Design the post that carries the antenna ball on a cardboard robot head.

Heights are from the finished top of the head. A 10.2 mm hole goes down through tape, board and a plywood backer, 9.6 mm in all, and the post is glued there. The ball is 36 mm across and its centre sits 105.4 mm up. Its underside has a flat 15 mm across, 16.4 mm below the centre, with a socket 10.2 mm in diameter and 10 mm long, open at its inner end.

Somebody will grab it. Allow 5 N sideways at the very top of the ball while the head is held. Keep it light, as the head tips easily.

The post will be wrapped in grey tape. Dry hall, one off per year.

From the head's top to the ball's flat is 105.4 − 16.4 = 89 mm, and that is the length between shoulders. I make the body 15 mm thick to match the flat, so that the ball sits on a full shoulder and the head's top gets one as well.

Each end has a 10 mm tenon, 10 mm long. That leaves 0.2 mm on the diameter for glue, and fills both the 9.6 mm hole below and the 10 mm socket above. A 1 mm chamfer leads each one in.

The weakest section is the lower tenon, at the shoulder. There 5 N acts 123 mm away: 617 N mm over 98 mm³ is 6.3 MPa. Pine carries that easily along the grain and is light, so I turn the post from a dowel in one piece. The tape hides the wood, so it needs no finish.

The model, in CadQuery:

```python
"""Antenna stalk."""

import math
import cadquery as cq

HEIGHT = 225
TAPE = 0.3
SKIN = 2 * TAPE
BALL_D, BALL_Z = 36, 331
STALK_D = 15
TENON_D = 10
TENON_LONG = 10
TENON_LEAD = 1
BALL_SEAT = math.sqrt(BALL_D**2 - STALK_D**2) / 2  # centre to the flat that sits on the stalk
STALK_LONG = round(BALL_Z - BALL_SEAT - HEIGHT - SKIN)

tenons = (
    cq.Workplane("XY", origin=(0, 0, -TENON_LONG))
    .circle(TENON_D / 2)
    .extrude(STALK_LONG + 2 * TENON_LONG)
)

result = (
    cq.Workplane("XY")
    .circle(STALK_D / 2)
    .extrude(STALK_LONG)
    .union(tenons)
    .faces("<Z or >Z")
    .edges()
    .chamfer(TENON_LEAD)
)
```
